Background: a toy car changes speed by moving one gear along its shaft, with the motor off.

Requirements:
- It sits on a 2 mm steel shaft (1.985 to 2.014) and moves with it. The push along the shaft is up to 2 N.
- It takes its drive from one of three wheels on a parallel shaft, 11.2 mm away: 28 teeth, module 0.5, 20°, profile shift 0.15. Their faces are 2 mm wide, 5.6 mm from one to the next.
- It must never touch two wheels at once.
- It always drives a 10-tooth pinion, profile shift 0.25, at 6.75 mm centres.
- It must enter mesh from either side without the tooth ends catching.
- Tooth force up to 20 N, if the car's wheels are held.
- An axle gear of 6.1 mm tip radius turns 12.2 mm away.
- 10,000 a year, used dry.

The two centre distances fix the gear: with 28 and 10 teeth at module 0.5, both call for 16 teeth, with a profile shift of 0.2. Its tip radius is 4.6 mm, which leaves 1.5 mm to the axle gear.

The gap between two wheels is 5.6 - 2 = 3.6 mm. A face of 3.4 mm passes through it with 0.1 mm on each side, so there is a true neutral. It still covers a wheel's whole 2 mm when in gear.

Both ends of the teeth are bevelled, 0.35 mm along the tooth at the tip and 1 mm down it. This eases a tooth in once it faces a gap, but the bevel slopes towards the shaft, not sideways, so it cannot turn the gear. A tooth that meets another squarely end-on stops there: as drawn, the gear misses the need to enter without catching. Before the kit is made, its instructions must say to roll the car gently while pushing the lever. With 44 mm wheels and 22 teeth on the axle gear, 44 x 3.14 / 22 = 6.3 mm of travel turns this gear by a whole tooth, and so brings a gap round.

The drive goes from wheel to pinion through the teeth, so the shaft carries no torque. The 1.9 mm press bore only has to hold the gear endways, and needs no key. It has a lead-in at both mouths. I mould the gear in acetal, for strong teeth that slide dry.

The part in FreeCAD (millimetres):

```python
"""Sliding gear."""

import math
import FreeCAD as App
import Part
from FreeCAD import Vector

TIGHT_BORE = 1.9
LEAD_IN = 0.3
MODULE = 0.5
PRESSURE_ANGLE = 20
THINNING = 0.04  # of each tooth, for backlash
SLIDER = (16, 0.2)
SLIDER_FACE = 3.4  # less than the gap between two wheels: it passes through neutral
SLIDER_BEVEL = (1, 0.35)  # down the tooth, along the tooth


def towards(point, length, angle):
    return point + Vector(length * math.cos(math.radians(angle)), length * math.sin(math.radians(angle)), 0)


def tip_radius(gear):
    teeth, shift = gear
    return MODULE * (teeth / 2 + 1 + shift)


def gear_outline(gear, turn=0, inset=0):
    """Involute spur teeth with full round roots, the first one at the angle turn; inset is taken off all round."""
    teeth, shift = gear
    pitch, alpha = MODULE * teeth / 2, math.radians(PRESSURE_ANGLE)
    base, tip = pitch * math.cos(alpha), tip_radius(gear) - inset
    root = tip - 2.25 * MODULE
    thickness = MODULE * (math.pi / 2 + 2 * shift * math.tan(alpha)) - THINNING - 2 * inset / math.cos(alpha)

    def half_angle(radius):
        roll = math.acos(min(base / radius, 1))
        return math.degrees(thickness / (2 * pitch) + math.tan(alpha) - alpha - math.tan(roll) + roll)

    def flank(middle, side):
        curve = Part.BSplineCurve()
        curve.interpolate([towards(Vector(), r, middle + side * half_angle(r)) for r in radii])
        return curve.toShape()

    radii = [base + (tip - base) * (k / 4) ** 1.5 for k in range(5)]
    step = 360 / teeth
    edges = []
    for k in range(teeth):
        middle = turn + k * step
        tip_arc = Part.Arc(*[towards(Vector(), tip, middle + side * half_angle(tip)) for side in (-1, 0, 1)])
        root_arc = Part.Arc(*[towards(Vector(), r, middle + a) for r, a in ((base, half_angle(base)), (root, step / 2), (base, step - half_angle(base)))])
        edges += [flank(middle, -1), tip_arc.toShape(), flank(middle, 1), root_arc.toShape()]
    return Part.Face(Part.Wire(edges))


def revolved(points):
    """A closed profile of (radius, z) points, turned about the z axis."""
    corners = [Vector(x, 0, z) for x, z in points]
    profile = Part.Face(Part.makePolygon(corners + corners[:1]))
    return profile.revolve(Vector(0, 0, 0), Vector(0, 0, 1), 360)


def shaft_bore(d, z0, z1):
    """A bore with a lead-in at both mouths, to subtract."""
    r = d / 2
    return revolved([(0, z0), (r + LEAD_IN, z0), (r, z0 + LEAD_IN), (r, z1 - LEAD_IN), (r + LEAD_IN, z1), (0, z1)])


half, tip = SLIDER_FACE / 2, tip_radius(SLIDER)
down, along = SLIDER_BEVEL
gear = gear_outline(SLIDER).translated(Vector(0, 0, -half)).extrude(Vector(0, 0, SLIDER_FACE))

# the tooth ends are bevelled, to slide into mesh
bevel = revolved([(tip - down, half), (tip + down, half - 2 * along), (tip + down, half)])
bevel.rotate(Vector(0, 0, 0), Vector(0, 0, 1), 180 / SLIDER[0])  # the seam lies in a gap between teeth
gear = gear.cut(bevel).cut(bevel.mirror(Vector(0, 0, 0), Vector(0, 0, 1)))
gear = gear.cut(shaft_bore(TIGHT_BORE, -half, half))

result = gear
Part.show(result)
```
